The bumper ends the closing stroke of a small air gripper. It sits in the underside of a piston, in a recess 10 mm in diameter and 2 mm deep whose innermost 1 mm widens to 11 mm, and it must stay there without glue. At the wanted end of stroke a flat cap face, 12 mm in diameter, lies 0.58 mm below the piston's underside. The piston arrives at about 70 mm/s up to 180 times a minute and then presses with 187 N at the rated pressure. Greasy air, −10 to 60 °C; 20,000 a year.

From recess floor to cap is 2 + 0.58 = 2.58 mm at the end of stroke. The bumper is 2.8 mm long, so it lands about 0.22 mm early and is squeezed by 8% of its length.

Its 9.9 mm face takes 187 N / 77 mm² = 2.4 MPa. Whether the TPU gives just 0.22 mm at that pressure is to be tested; a stiffer grade would stop the stroke short.

A 10.8 mm bead, 0.85 mm high, holds it. The bead is squeezed by 0.4 mm a side through the 10 mm mouth and snaps into the wider part, helped by a 0.3 mm chamfer on its leading rim.

Moulding makes bead and pad in one shot. The mould parts under the bead and is gated at the bead's rim, which keeps the gate mark off the striking face.

CAD program (CadQuery, mm):

```python
"""Bumper. Its bead snaps into the groove of the piston's recess."""

import cadquery as cq

EDGE = 0.3  # chamfer on the bead's leading rim
BUMPER_D, BUMPER_L, BEAD_D, BEAD_L = 9.9, 2.8, 10.8, 0.85

bead = (
    cq.Workplane("XY", origin=(0, 0, BUMPER_L - BEAD_L))
    .circle(BEAD_D / 2)
    .extrude(BEAD_L)
    .faces(">Z")
    .edges()
    .chamfer(EDGE)
)

result = cq.Workplane("XY").circle(BUMPER_D / 2).extrude(BUMPER_L).union(bead)
```
